A sheet-steel conveyor slides 29 mm along a fixed frame each time the drive loads or ejects a cartridge. Four identical pins in its side walls carry it, so we need 200,000 a year.

Measure inward from the inner face of the conveyor's wall, which is 0.8 mm thick. The frame's wall starts at 0.2 mm and ends at 1.0 mm, and has a slot 3.2 mm high for the pin. The slot's ends stop the conveyor. Another moving wall starts at 1.5 mm. On one side, the chassis is only 0.9 mm away from the conveyor wall's outer face.

The worst load is about 50 N across the pin, when someone pushes on a stopped loader. The slots are greased. The hole in the conveyor's wall is yours to choose.

With 0.9 mm outside the wall there is no room for a nut or a usual rivet head. The pin is therefore staked flush: its 2 mm tail passes through the sheet and fills a countersink that opens to 2.8 mm at the outer face.

The running part is 3 mm across, which leaves 0.2 mm in the slot, and its shoulder seats on the inner face. It is 1.1 mm long: 0.2 mm of gap, 0.8 mm of frame and 0.1 mm beyond. The next wall stays 0.4 mm away. The pin goes in from inside the frame, tail first through the slot, and is staked with the conveyor in place. A 0.2 mm chamfer breaks the edge of its inner end and leaves 0.7 mm of full contact.

At 50 N the contact pressure is 50 / (3 x 0.7) = 24 MPa, and the shear in the tail 50 / 3.14 = 16 MPa. Both are low for stainless 304, which is soft enough to head cold and stake. Cold heading suits 200,000 a year.

The model, in OpenSCAD:

```openscad
// Guide pin, drawn as staked. It is made with a straight tail, 2 mm across and
// 0.98 mm long, which holds the metal to fill the countersink.

$fn = 96;

PIN_D = 3;
SHEET = 0.8;
TAIL_D = 2;
TAIL_HEAD = 2.8;
GUIDE_PIN_L = 1.1;
length = GUIDE_PIN_L;

sink = (TAIL_HEAD - TAIL_D) / 2;

module pin() {
    rotate_extrude()
        polygon([
            [0, -SHEET],
            [TAIL_HEAD / 2, -SHEET],
            [TAIL_D / 2, sink - SHEET],
            [TAIL_D / 2, 0],
            [PIN_D / 2, 0],
            [PIN_D / 2, length - 0.2],
            [PIN_D / 2 - 0.2, length],
            [0, length],
        ]);
}

pin();
```
